We need a cap for the left end of the elbow joint. It keeps dust off the shaft's end and comes off whenever a fitter resets the bearings.

Take the ear's outer face as datum. The ear has an 80 mm bore and four M10 threads on a 112 mm circle, the first at 10° from the forearm's direction. Inside the bore, a washer 76 mm across ends 5 mm below the face. The head of an M16 screw, 24 mm across, stands on it and reaches 11 mm above the face. Neither may touch the cap, and the cap carries no load from the joint. It sits outside all oil, in a dusty hall, and rides on the moving arm. We build 300 a year.

A round cover without load can be turned from bar in one short job, and 6061-T6 keeps it light on the moving arm.

A spigot of 79.8 mm, 3 mm long, finds the ear's bore with 0.2 mm of play, so the cap comes off by hand. It ends 2 mm above the washer. The flange is 136 mm across and 12 mm thick, and covers the 112 mm screw circle. The four M10 heads are sunk 3 mm, which leaves 9 mm under them.

The M16 head needs room above the ear, so the middle rises another 14 mm as a boss 86 mm across. A 40 mm pocket inside clears the 24 mm head all round and by 5 mm at its top, under a roof of 10 mm.

The model, in FreeCAD:

```python
"""Elbow cap. z runs outward from the middle of the elbow joint, and the ear's outer face lies at z = 206; x points along the forearm."""

import math
import FreeCAD as App
import Part
from FreeCAD import Vector

PILOT_PLAY = 0.2
CLEAR = {3: 3.4, 4: 4.5, 5: 5.5, 6: 6.6, 8: 9, 10: 11, 12: 13.5, 16: 17.5, 20: 22, 24: 25}
CAP_HEAD = {3: (5.5, 2.5), 4: (7, 3), 5: (8.5, 4), 6: (10, 5), 8: (13, 6), 10: (16, 8), 12: (18, 10), 16: (24, 14)}  # ISO 4762: head, key
EAR_OUT = 206
EAR_BORE = 80


def polar(r, angle):
    return r * math.cos(math.radians(angle)), r * math.sin(math.radians(angle))


def circle_of(d, count, first=0.0):
    return [polar(d / 2, first + 360 * k / count) for k in range(count)]


def cylinder(d, bottom, top, x=0.0, y=0.0):
    return Part.makeCylinder(d / 2, top - bottom, Vector(x, y, bottom))


def rims(shape, places):
    """The circular edges about the z axis with the given (diameter, z)."""
    return [
        e for e in shape.Edges
        if isinstance(e.Curve, Part.Circle)
        and any(abs(2 * e.Curve.Radius - d) < 0.01 and abs(e.CenterOfMass.z - z) < 0.01 for d, z in places)
    ]


CAP_RING = circle_of(112, 4, 10)
PIN_RIM = 12
PIN_TOP = EAR_OUT + 26
PIN_HEAD = [(136, EAR_OUT + PIN_RIM), (86, PIN_TOP)]

start = EAR_OUT - 3
pilot_d = EAR_BORE - PILOT_PLAY
bore_d = 40
(rim_d, rim_top), (hub_d, hub_top) = PIN_HEAD

# The turned shape
cap = cylinder(pilot_d, start, EAR_OUT).multiFuse([
    cylinder(rim_d, EAR_OUT, rim_top),
    cylinder(hub_d, rim_top, hub_top),
])
cap = cap.cut(cylinder(bore_d, start - 1, PIN_TOP - 10)).removeSplitter()

# Every outer corner has a lead-in
corners = [(pilot_d, start), (bore_d, start), (rim_d, EAR_OUT), (rim_d, rim_top), (hub_d, hub_top)]
cap = cap.makeChamfer(1, rims(cap, corners))

# Counterbored clearance holes for the M10 screws
seat = rim_top - 3
cutters = []
for x, y in CAP_RING:
    cutters.append(cylinder(CLEAR[10], EAR_OUT - 1, rim_top + 1, x, y))
    cutters.append(cylinder(CAP_HEAD[10][0] + 2, seat, rim_top + 1, x, y))

result = cap.cut(cutters).removeSplitter()
Part.show(result)
```
